- Last gear of the drive that rolls a camera head. It has to slip at about 1 N m when the head is knocked, before teeth or motor suffer.
- Driver: an idler of module 0.8 with 17 teeth, 20°, at 27.2 mm centres. This wheel turns at a third of its speed, 5 rpm.
- Spindle: 19.98 mm, free to turn in this part during a slip.
- Two flat steel plates, 32 mm outside and keyed to the spindle, grip it from both sides. Springs press one of them with 410 N, mostly near its edge; the other is backed by a circlip on the spindle, about 23 mm outside. Reckon with a friction of 0.1.
- The gear room is 5.5 mm deep.
- Dry gas, light grease.
- 200 a year.

The slip torque depends on where the plates touch, so the shape fixes that. Each face has a recess of 26 mm diameter, 0.5 mm deep. The plates then bear only outside a radius of 13 mm. With one plate at 13 and the sprung one at about 15.5, the grip is 410 × 0.1 × (13 + 15.5) = 1.17 N m, a little above the 1 N m to which it is set.

A third of the idler's speed means 51 teeth, and with module 0.8 the pitch radius is 20.4 mm. At the slip the teeth carry 1 / 0.0204 = 49 N. On 3 mm of width that is about 50 MPa at the root.

I choose brass C360: it runs well against steel plates without seizing and cuts cleanly. The 20.02 mm bore is plain, with no key, so the wheel centres on the spindle and turns on it when it slips.

It is turned and bored, then hobbed.

CAD program (CadQuery, mm):

```python
"""Roll wheel. The clutch plates grip it outside its recesses."""

import math
import cadquery as cq

FINE_MODULE = 0.8
HEAD_WHEEL_TEETH = 51
FINE_W = 3
ROLL_PLATE = (32, 20.02, 9.3)
ROLL_RELIEF = (26, 0.5)


def flank(module, teeth, backlash):
    """(radius, half angle) of a 20 degree involute tooth from root to tip."""
    pitch, pressure = module * teeth / 2, math.radians(20)
    base, root, tip = pitch * math.cos(pressure), pitch - 1.25 * module, pitch + module
    half = (math.pi * module - backlash * 2) / (4 * pitch) + math.tan(pressure) - pressure
    radii = [root + (tip - root) * f for f in (0, 0.13, 0.36, 0.66, 1)]
    return [(r, half - math.tan(math.acos(base / r)) + math.acos(base / r)) for r in radii]


def gear(module, teeth, backlash):
    """The outline of a spur gear with a tooth on +y."""
    side, pitch = flank(module, teeth, backlash), 2 * math.pi / teeth
    root, tip = side[0][0], side[-1][0]

    def at(r, a):
        return (r * math.cos(a), r * math.sin(a))

    outline = cq.Workplane("XY").moveTo(*at(root, math.pi / 2 - side[0][1]))
    for k in range(teeth):
        a = math.pi / 2 + k * pitch
        up, down = [at(r, a - h) for r, h in side], [at(r, a + h) for r, h in side]
        outline = (
            outline.threePointArc(up[1], up[2])
            .threePointArc(up[3], up[4])
            .threePointArc(at(tip, a), down[4])
            .threePointArc(down[3], down[2])
            .threePointArc(down[1], down[0])
            .threePointArc(at(root, a + pitch / 2), at(root, a + pitch - side[0][1]))
        )
    return outline.close()


def clutch_wheel(bore, recess, depth):
    """A brass wheel with a recess in both faces."""
    return (
        gear(FINE_MODULE, HEAD_WHEEL_TEETH, 0.04)
        .extrude(FINE_W)
        .faces(">Z")
        .workplane(origin=(0, 0, FINE_W))
        .cboreHole(bore, recess, depth)
        .faces("<Z")
        .workplane(origin=(0, 0, 0))
        .circle(recess / 2)
        .cutBlind(-depth)
    )


result = clutch_wheel(ROLL_PLATE[1], *ROLL_RELIEF)
```
